- Holds a laser scanner level at the front of a mobile robot, ahead of the points that can carry it.
- Datum: the front caster's swivel axis, at the top of four M4 standoffs on 78 mm (across) x 40 mm (fore and aft), centred on it.
- The scanner is 62 mm square and weighs 150 g. It has M3 threads 6 mm deep in its base, on 40 mm across x 36 mm, centred 27 mm ahead of the datum.
- 4 mm is free below for screw heads.
- The cover's inner wall is an arc of 246 mm radius; its centre is 186 mm behind the datum.
- Jolts of 5 g from door sills. A tilt shifts the scan at long range.
- Inside the covers, some damp.
- 1,500 a year.

All eight fixing points lie in two level planes a plate apart, so a flat sheet does the job without a bend.

The scanner's middle is only 7 mm ahead of the front standoffs. At 5 g that is 7.4 N x 7 mm, about 0.05 N m, so 2 mm of S235 is ample in strength and stays flat. It also leaves 4 mm of an M3 x 6 screw in the scanner's base.

The outline is 94 x 80 mm, with its sides and rear edge 8 mm from the centres of the standoff holes. The front corners are rounded to 8 mm and clear the cover by about 5. Laser cutting places both hole patterns in one pass, but the screws' play in their holes still lets the scanner turn by about 0.75 degrees each way, which is 130 mm at 10 m. So its heading must be measured once it is screwed down, and corrected in the robot's software. Zinc plating guards against the damp.

The part in build123d (millimetres):

```python
"""Scanner plate. The front is -y; the origin is 186 mm behind the datum, at the centre of the cover's arc, and the underside is at z = 0."""

from build123d import *

SHEET = 2
CASTER_R = 186
BRIDGE_PADS = (78, 40)
SCANNER_Y = -213
SCANNER_HOLES = (40, 36)
M3 = 3.4
M4 = 4.5
CUT = Mode.SUBTRACT


def pattern(pitch, middle=(0, 0)):
    """The corners of a rectangle of holes; two holes if one side is 0."""
    return sorted({(middle[0] + i * pitch[0] / 2, middle[1] + k * pitch[1] / 2) for i in (-1, 1) for k in (-1, 1)})


def outline(plane, *corners):
    """A closed outline; a corner with a third number is rounded to that radius."""
    with BuildSketch(plane) as sketch:
        Polygon(*[corner[:2] for corner in corners], align=None)
        for u, v, radius in (corner for corner in corners if len(corner) == 3):
            fillet(sketch.vertices().sort_by_distance((u, v, 0))[0], radius)
    return sketch.sketch


def both_sides(*corners):
    """The right half of an outline, with its mirror image."""
    return [*corners, *[(-corner[0], *corner[1:]) for corner in reversed(corners) if corner[0]]]


SCANNER_PADS = pattern(BRIDGE_PADS, (0, -CASTER_R))


def holes(d, points):
    """A sketch of round holes."""
    with BuildSketch() as sketch:
        with Locations(*[tuple(point)[:2] for point in points]):
            Circle(d / 2)
    return sketch.sketch


half, front, back = BRIDGE_PADS[0] / 2 + 8, SCANNER_Y - SCANNER_HOLES[1] / 2 - 7, BRIDGE_PADS[1] / 2 - CASTER_R + 8
with BuildPart() as plate:
    with BuildSketch():
        add(outline(Plane.XY, *both_sides((half, front, 8), (half, back, 5))))
        add(holes(M4, SCANNER_PADS), mode=CUT)
        add(holes(M3, pattern(SCANNER_HOLES, (0, SCANNER_Y))), mode=CUT)
    extrude(amount=SHEET)

result = plate.part
```
